A sweeper's roller is changed through an opening in the steel side skirt. This cover shuts it. Positions in mm on the skirt's flat face: forward from the rear axle, and down from the belt line.

- The opening spans 194 to 506 and starts 60 down, with upper corners of radius 150. It is open at the bottom.
- The skirt's own rear edge is at 218, beside the wheel; its lower edge is 244 down.
- Captive M6 nuts sit behind the skirt at (240, 74), (528, 74) and (528, 220).
- Vent slots start at 565 and must stay open.
- The side door's lower edge is 50 down, just outside the skirt; the cover must stay below it.
- It comes off by hand for each roller change, and stones strike it from inside.
- Both sides of the machine have one: 200 a year.

The face is flat, so the cover can be a flat sheet. I cut it from 1.5 mm DC01 and coat it; it stands up to stones and needs no bends.

It measures 324 × 184 mm. The rear edge is at 222, just ahead of the skirt's edge, so nothing sticks out toward the wheel. The front edge is at 546, which laps the skirt by 40 mm and stays clear of the vents. The top edge is at 54, 4 mm below the door, which leaves a lap of 6 mm at its narrowest, and the lower edge stops 6 mm above the skirt's.

Three 7 mm holes match the nuts and leave 1 mm of play for welded frames. The fourth corner has no screw, because the opening leaves no skirt behind it. All corners are rounded to 8 mm for bare hands. The flat piece turns over to fit the other side.

CAD program (CadQuery, mm):

```python
"""Skirt hatch. x runs forward from the rear axle and y up from the belt line, so depths below it are negative; z = 0 is the skirt's outer face."""

import cadquery as cq

ARCH_R = 218
SKIRT_HATCH_SCREWS = [(240, -74), (528, -74), (528, -220)]

SKIRT_T = 1.5

hatch = (
    cq.Workplane("XY")
    .polyline([(ARCH_R + 4, -54), (546, -54), (546, -238), (ARCH_R + 4, -238)])
    .close()
    .extrude(SKIRT_T)
    .edges("|Z")
    .fillet(8)
    .faces(">Z")
    .workplane(origin=(0, 0, SKIRT_T))
    .pushPoints(SKIRT_HATCH_SCREWS)
    .hole(7)
)

result = hatch
```
